Between the two brick walls of a printer's bridge, this part holds the two 5 mm steel rods on which the head slides. Take x from the left rod, y from the front wall's inner face and z from the walls' underside, in mm: the rods hang at x = 0 and 18, y = 38.1; the rear wall starts at y = 40.2; pin holes in the lowest course are at z = 5.8, at x = -7 in front and x = 1 and 33 behind. Beams one course up, which also carry the lift's gears, have holes at x = -15, z = 15.4. The moving head, whose walls lie between y = 8.2 and 32.0, leaves a window from x = -7.1 to 9.1, has racks that reach out to y = 4.2 and 36.0 and end on the right at x = -11.3, and rises until its guide block reaches z = -13.4, where it must stop. The lift's home switch is glued to the bracket's back at y = 48.2, from x = 3 to 23 and from z = -10.9 to -0.9. Run against its lower stop, the lift pulls the left rod down with 33 N, while four studs of a course hold only 10 N. One bracket a year.

The 33 N pull must not hang on the lowest course, whose studs would let go. So an ear at each end reaches up to the beams that carry the lift's gears, and the force closes within those beams. The ears are 3.3 mm thick, which leaves 0.7 mm to the moving racks.

The tie through the head's window is 14.8 mm wide, with 0.7 mm free on each side, and is hollow with 3 mm walls. Pins through the lowest course locate it at both ends.

Behind the window a shelf 13.2 mm thick reaches down to z = -13.4 and serves as the head's upper stop. The rods are pressed into it, in seats 11 mm deep and 0.04 mm under their size. How well that press holds over time is to be tested.

I sinter it in PA12. Both seats are then reamed in the jig that also spaces the head's bushes, so that the rods run parallel and don't bind. A sintered bore can stray by 0.2 mm, so seats printed at their finished 4.96 mm might leave the reamer nothing to cut and the rods loose. They are therefore printed at 4.5 mm, which leaves at least 0.26 mm across to cut, and then reamed to 4.96 mm.

The part in build123d (millimetres):

```python
"""Guide bracket. A tie through the head's window, pinned to both walls of the bridge, with a shelf from which the rods hang; z = 0 is the walls' underside, the left rod is at x = 31 and the front wall's inner face at y = -16.1.

An ear at each end hangs on the beam that carries the Z pinion, so that the lift, run against its lower stop, can't pull the wall's courses apart."""

from build123d import *

PITCH = 8.0  # stud to stud
PLATE = 3.2  # one level; a brick is three
BRICK = 3 * PLATE
PLAY = 0.1  # on each side of an element
UNIT = PITCH - 2 * PLAY  # width of a beam, bush or link
HOLE_D, HOLE_Z, RECESS_D, RECESS_H = 4.9, 5.8, 6.2, 0.8  # LEGO Technic pin hole
HALF_UNIT = PITCH / 2 - 2 * PLAY  # what the short end of a three-quarter pin holds


def level(n):
    return n * PLATE


Z_RANGE = (-1.6, 30.4)
SKID_WALL = 3
LIFT_EDGE = 3.7
ROD_D = 5
ROD_X = (31, 49)
ROD_Y = 22
ROD_SEAT = 10
ROD_TIGHT = 0.04
ROD_STOCK = 0.46  # across a sintered seat, left for the reamer
GUIDE_Z, GUIDE_H = 235, 31.6  # the block that holds the four bushes
SHELF_Z = GUIDE_Z + GUIDE_H + Z_RANGE[1]
BRIDGE_LEVEL, BRACKET_Y = 97, (PLAY - 2 * PITCH, 3 * PITCH - PLAY)
TIE_X, BRACKET_FRONT_PIN, BRACKET_REAR_PINS, PASSING = (24.6, 39.4), 3 * PITCH, (4 * PITCH, 8 * PITCH), 0.5
EAR_AT, EAR_R, EAR_T, EAR_LEAD = (2 * PITCH, BRICK + HOLE_Z), 4.5, 3.3, 0.3  # x and z of the bracket's ears, at a hole of the beams that carry the Z pinions
BASE = (Align.CENTER, Align.CENTER, Align.MIN)


def pin_hole(width=UNIT):
    """The room of a pin hole with its two recesses, along z about the origin."""
    with BuildPart(mode=Mode.PRIVATE) as room:
        Cylinder(HOLE_D / 2, width)
        with Locations((0, 0, width / 2), (0, 0, -width / 2)):
            Cylinder(RECESS_D / 2, 2 * RECESS_H)
    return room.part


def short_pin_hole():
    """The room for the short end of a three-quarter pin, counterbored from +z, in a piece that stands on z = 0."""
    hole_room = pin_hole(HALF_UNIT)
    with BuildPart(mode=Mode.PRIVATE) as room:
        with Locations((0, 0, HALF_UNIT / 2)):
            add(hole_room)
        with Locations((0, 0, HALF_UNIT)):
            Cylinder(RECESS_D / 2, UNIT - HALF_UNIT, align=BASE)
    return room.part


def patch(x, y, mode=Mode.ADD):
    """A rectangle between the two x and the two y."""
    with Locations((sum(x) / 2, sum(y) / 2)):
        Rectangle(x[1] - x[0], y[1] - y[0], mode=mode)


(front, rear), shelf = BRACKET_Y, SHELF_Z - level(BRIDGE_LEVEL)
inside, (ear_x, ear_z) = rear - UNIT + PASSING, EAR_AT
with BuildPart() as bracket:
    with BuildSketch(Plane.XY.offset(-2 * PLAY)):
        patch(TIE_X, (front, rear))
        patch((BRACKET_FRONT_PIN - LIFT_EDGE, TIE_X[1]), (front, front + UNIT - PASSING))
        patch((TIE_X[0], BRACKET_REAR_PINS[1] + PITCH / 2), (inside, rear))
        patch((TIE_X[0] + SKID_WALL, TIE_X[1] - SKID_WALL), (front + UNIT - PASSING, inside), Mode.SUBTRACT)
    extrude(amount=BRICK + 2 * PLAY)
    with BuildSketch(Plane.XY.offset(shelf)):
        patch((TIE_X[0], ROD_X[1] + 6), (inside, 4 * PITCH + PLAY))
    extrude(amount=-shelf - 2 * PLAY)
    with BuildSketch(Plane.XZ.offset(-front - EAR_T), Plane.XZ.offset(-rear)):
        Polygon((TIE_X[0], 0), (sum(TIE_X) / 2, BRICK), (ear_x + EAR_R, ear_z + EAR_R), (ear_x - EAR_R, ear_z + EAR_R), (ear_x - EAR_R, ear_z - EAR_R), align=None)
    extrude(amount=EAR_T)
    with Locations(Location((ear_x, front, ear_z), (90, 0, 0)), Location((ear_x, rear, ear_z), (-90, 0, 0))):
        CounterSinkHole(HOLE_D / 2, HOLE_D / 2 + EAR_LEAD, EAR_T, 90)
    with Locations([(x, ROD_Y, shelf) for x in ROD_X]):
        Cylinder((ROD_D - ROD_TIGHT - ROD_STOCK) / 2, ROD_SEAT + 1, align=BASE, mode=Mode.SUBTRACT)
    room = short_pin_hole()
    with Locations(Location((BRACKET_FRONT_PIN, front, HOLE_Z), (-90, 0, 0)), *[Location((x, rear, HOLE_Z), (90, 0, 0)) for x in BRACKET_REAR_PINS]):
        add(room, mode=Mode.SUBTRACT)

result = bracket.part
```
